- Joins a robot's wrist body to its swinging hand: it carries a small gear shaft inside, and the hand's bearing outside.
- Datum: machined face of the wrist body; positive is outward.
- Wrist body: 46 mm bore, open to a round gear room behind, so its wall is only 7 to 14 deep; the room is free for a spigot down to −20; four M5 threads on a 57 mm circle, 18° either side of 90° and 270°.
- Inside: two taper roller bearings, 15 × 35 × 11.75, cup backs facing each other. Their cones' outer faces lie at −20 and +19.
- Outside: ball bearing 70 × 90 × 10 at 11.5 to 21.5, its inner ring a sliding fit; lip seal for 70 mm at 4.5 to 11.5.
- A 60 mm gear turns from +28 outward.
- Hand load about 6 kN radial.
- Greased. 1,200 a year.

One steel part for both bearing sets keeps the hand's axis and the gear shaft in line. Its seats are all round about one axis, so it is turned from C45, and its bearing seats are ground.

A 45.95 mm spigot centres it in the wrist body. Inside are two 35.02 mm seats, with a 29 mm land from −8.25 to +7.25 between them. The cups rest against that land, and the shaft's own shim sets their play.

Outside, a 69.98 mm journal carries the seal and the sliding inner ring. A rim, 75 mm across and 2 thick, keeps the ring from moving outward.

The cartridge is pushed in from outside, through the bearing and the seal already in the hand, so the journal's inner end must open the seal's lip. A lead-in of only 0.5 mm, as on the other corners, could turn the lip back or cut it. That end therefore has a smooth taper, 2 mm deep on the radius and 3.5 long, which ends 1 mm short of the seal.

The outer face lies at 23.5 mm. An M5 head on it would reach 28.5 and touch the gear, so the heads are sunk 8.5 mm. Their 10 mm counterbores leave 6 mm of wall to the bearing seat but only 1.5 under the journal, which is the part's thinnest place.

CAD program (build123d, mm):

```python
"""Bearing cartridge. z points outward from the wrist's centre; the wrist body's machined face, the brief's datum, lies at z = 48."""

import math
from collections import namedtuple
from types import SimpleNamespace as Sizes
from build123d import *

CENTRE = ((0, 0),)
Bolts = namedtuple("Bolts", "size length at")
Bearing = namedtuple("Bearing", "bore outside width")
Turned = namedtuple("Turned", "outside inside grooves reliefs", defaults=((), (), ()))
Pad = namedtuple("Pad", "name size top floor at", defaults=(CENTRE,))
Slot = namedtuple("Slot", "name size top floor at", defaults=(CENTRE,))
Band = namedtuple("Band", "name wide angle beyond corner top floor at", defaults=(CENTRE,))
Rim = namedtuple("Rim", "name d inner top floor at", defaults=(CENTRE,))
BackFace = namedtuple("BackFace", "name d inner top floor at", defaults=(CENTRE,))
Spot = namedtuple("Spot", "name d top floor at fit", defaults=(CENTRE, False))
Drilled = namedtuple("Drilled", "name d top floor at fit point", defaults=(CENTRE, False, None))
Tapped = namedtuple("Tapped", "name size top depth at drill pitch", defaults=(None, None))


def polar(radius, angle, centre=(0, 0)):
    return centre[0] + radius * math.cos(math.radians(angle)), centre[1] + radius * math.sin(math.radians(angle))


def clusters(diameter, middles, count, step):
    return [polar(diameter / 2, middle + step * (k - (count - 1) / 2)) for middle in middles for k in range(count)]


PITCH = {3: 0.5, 4: 0.7, 5: 0.8, 6: 1, 8: 1.25, 10: 1.5, 12: 1.75, 16: 2, 20: 2.5}
CLEAR = {3: 3.4, 4: 4.5, 5: 5.5, 6: 6.6, 8: 9, 10: 11, 12: 13.5, 16: 17.5, 20: 22}  # ISO 273
SINK = {5: 10, 6: 11, 8: 15, 10: 18, 12: 20, 16: 26, 20: 42}
LEAD_IN = 0.5
PILOT_PLAY = 0.05
EASY = 0.02
PAD_CORNER = 11
DRILL_POINT = 140
TAPER_BORE = 15  # bore
TAPER_OD = 35  # outside diameter
TAPER_T = 11.75  # width in all, back to back
B30202 = Bearing(TAPER_BORE, TAPER_OD, TAPER_T)
WAY = Sizes(radius=298, travel=17, pose=15, play=0.5, stroke=58)
WRIST = Sizes(flange=178, flange_front=-260, neck=((-264, 128, 124, 58), (-225, 112, 96, 42), (-180, 98, 76, 26), (-120, 92, 74, 20), (-40, 92, 74, 20)),
              nose=144, right=-50, left=48, room=82, room_back=-46, passage=44.5, cored=(52, -135), core_neck=36, plug=66, seal_back=-123)
CARTRIDGE_PILOT = 46
CARTRIDGE_SUNK = 8.5
CARTRIDGE_TOP = 71.5
CONE_BACKS = (28, 67)  # of a cartridge's two taper roller bearings, whose cups stand back to back
CUP_BACKS = (CONE_BACKS[0] + B30202.width, CONE_BACKS[1] - B30202.width)
CARTRIDGE_BORE = ((B30202.outside + EASY, CONE_BACKS[0], CUP_BACKS[0]), (29, *CUP_BACKS), (B30202.outside + EASY, CUP_BACKS[1], CARTRIDGE_TOP))
CARTRIDGE = Turned(((CARTRIDGE_PILOT - PILOT_PLAY, CONE_BACKS[0], WRIST.left), (70 - EASY, WRIST.left, 69.5), (75, 69.5, CARTRIDGE_TOP)), CARTRIDGE_BORE)
CARTRIDGE_BOLTS = Bolts(5, 25, clusters(57, (90, 270), 2, 36))
SEAL_LEAD = (2, 3.5)  # on the radius and along z: the smooth taper over which the seal's lip climbs onto the journal


def sign(side):
    return 1 if side[0] == "+" else -1


def facing(side, level=0, at=(0, 0)):
    """The plane that looks toward a side such as "+Y", at that level on the axis and over the point "at"."""
    axis = "XYZ".index(side[1])
    origin = [*at[:axis], level, *at[axis:]]
    return Plane(tuple(origin), x_dir=(0, 1, 0) if axis == 0 else (1, 0, 0), z_dir=tuple(sign(side) * (k == axis) for k in range(3)))


def on(side, level=0, at=(0, 0), turn=0):
    return facing(side, level, at).location * Rot(0, 0, turn)


def prism(face, axis, start, end, edge=0):
    """A face, drawn in the other two coordinates, extruded along an axis; both rims rounded by edge."""
    plane = facing({"X": "+X", "Y": "-Y", "Z": "+Z"}[axis], start)
    way = facing("+" + axis).z_dir
    with BuildPart(mode=Mode.PRIVATE) as part:
        extrude(plane * face, amount=end - start, dir=way)
        if edge:
            rims = part.faces().filter_by(Axis((0, 0, 0), way))
            fillet(rims.edges(), edge)
    return part.part


def disc(d, at=(0, 0)):
    with BuildSketch(mode=Mode.PRIVATE) as sketch:
        with Locations(at):
            Circle(d / 2)
    return sketch.sketch


def tile(size, corner, at=(0, 0), turn=0):
    with BuildSketch(mode=Mode.PRIVATE) as sketch:
        with Locations(at):
            RectangleRounded(*size, corner, rotation=turn)
    return sketch.sketch


def oblong(size, at=(0, 0)):
    with BuildSketch(mode=Mode.PRIVATE) as sketch:
        with Locations(at):
            SlotOverall(max(size), min(size), rotation=90 * (size[1] > size[0]))
    return sketch.sketch


def band_face(band, grow=0):
    apex = (-(band.beyond + grow) / math.sin(math.radians(band.angle)), 0)
    with BuildSketch(mode=Mode.PRIVATE) as sketch:
        Polygon(apex, *[polar(4 * WAY.radius, way * band.angle, apex) for way in (-1, 1)], align=None)
        Circle(WAY.radius + band.wide / 2 + grow, mode=Mode.INTERSECT)
        Circle(WAY.radius - band.wide / 2 - grow, mode=Mode.SUBTRACT)
        if band.corner + grow > 0:
            fillet([v for v in sketch.vertices() if abs(v.Y) > 1], band.corner + grow)
    return sketch.sketch


def spun(points, blends=()):
    """A solid of revolution about z through points (radius, z); blends: (point's number, radius)."""
    with BuildPart(mode=Mode.PRIVATE) as part:
        with BuildSketch(Plane.XZ) as section:
            with BuildLine():
                Polyline(*points, close=True)
            make_face()
            for number, radius in blends:
                fillet(section.vertices().sort_by_distance((*points[number], 0))[0], radius)
        revolve(axis=Axis.Z)
    return part.part


def contour(steps, inside=False):
    """Points (radius, z) along turned steps, with a lead-in on each proud corner but those of screw holes and solid webs."""
    way, points = -1 if inside else 1, []
    for k, (d, start, end) in enumerate(steps):
        drops = [way * (d - steps[j][0]) / 2 if 0 <= j < len(steps) else math.inf for j in (k - 1, k + 1)]
        first, last = (LEAD_IN * (drop > 2 * LEAD_IN and not (inside and d in (0, *CLEAR.values()))) for drop in drops)
        points += [(d / 2 - way * first, start), (d / 2, start + first), (d / 2, end - last), (d / 2 - way * last, end)]
    return list(dict.fromkeys(points))


def turned(blank, outside=None):
    """A turned piece with its circlip grooves and reliefs."""
    outside = outside or contour(blank.outside)
    inside = contour(blank.inside, inside=True) or [(0, outside[0][1]), (0, outside[-1][1])]
    with BuildPart(mode=Mode.PRIVATE) as part:
        add(spun(outside + inside[::-1]))
        for clip, start in blank.grooves:
            add(collar(clip.groove, clip.shaft + 1, start, start + clip.slot), mode=Mode.SUBTRACT)
        for d, start, end in blank.reliefs:
            add(prism(disc(d), "Z", start, end), mode=Mode.SUBTRACT)
    return part.part


def collar(bore, outside, start, end):
    return spun([(bore / 2, start), (outside / 2, start), (outside / 2, end), (bore / 2, end)])


def tap_sizes(cut):
    """Pitch, tap drill and drilled depth of a tapped hole."""
    pitch = cut.pitch or PITCH[cut.size]
    return pitch, round(cut.size - pitch, 1), cut.drill or cut.depth + 2 * pitch


def point_length(d, angle=None):
    return d / 2 / math.tan(math.radians((angle or DRILL_POINT) / 2))


def cutter(cut):
    """The metal that a feature takes away, hanging from z = 0 at its top."""
    if isinstance(cut, Tapped):
        _, core, drilled = tap_sizes(cut)
        return spun([(0, 0), (cut.size / 2, 0), (cut.size / 2, -cut.depth), (core / 2, -cut.depth), (core / 2, -drilled), (0, -drilled - point_length(core))])
    depth = abs(cut.top - cut.floor)
    if isinstance(cut, Pad):
        return prism(tile(cut.size, PAD_CORNER), "Z", -depth, 0)
    if isinstance(cut, Slot):
        return prism(oblong(cut.size), "Z", -depth, 0)
    if isinstance(cut, Band):
        return prism(band_face(cut), "Z", -depth, 0)
    if isinstance(cut, (Rim, BackFace)):
        return collar(cut.inner, cut.d, -depth, 0)
    r = cut.d / 2
    mouth = [(r + LEAD_IN, 0), (r, -LEAD_IN)] if cut.fit else [(r, 0)]
    return spun([(0, 0), *mouth, (r, -depth), (0, -depth - (point_length(cut.d, cut.point) if isinstance(cut, Drilled) else 0))])


def machine(cuts):
    """Cuts the features of each side out of the part being built."""
    for side, features in cuts.items():
        for cut in features:
            tool = cutter(cut)
            with Locations(*[on(side, cut.top, at) for at in cut.at]):
                add(tool, mode=Mode.SUBTRACT)


def cartridge_contour(blank):
    """The turned outline, with the seal's taper in place of the lead-in on the journal's inner end."""
    points, (d, start, _) = contour(blank.outside), blank.outside[1]
    return [*points[:3], (d / 2 - SEAL_LEAD[0], start), (d / 2, start + SEAL_LEAD[1]), *points[5:]]


def cartridge_cuts(blank):
    return {"+Z": [Spot("counterbores", SINK[5], CARTRIDGE_TOP, CARTRIDGE_TOP - CARTRIDGE_SUNK, CARTRIDGE_BOLTS.at),
                   Drilled("screw holes", CLEAR[5], CARTRIDGE_TOP - CARTRIDGE_SUNK, blank.outside[1][1] - 0.5, CARTRIDGE_BOLTS.at)]}


blank = CARTRIDGE

with BuildPart() as body:
    add(turned(blank, cartridge_contour(blank)))
    machine(cartridge_cuts(blank))

result = body.part
```
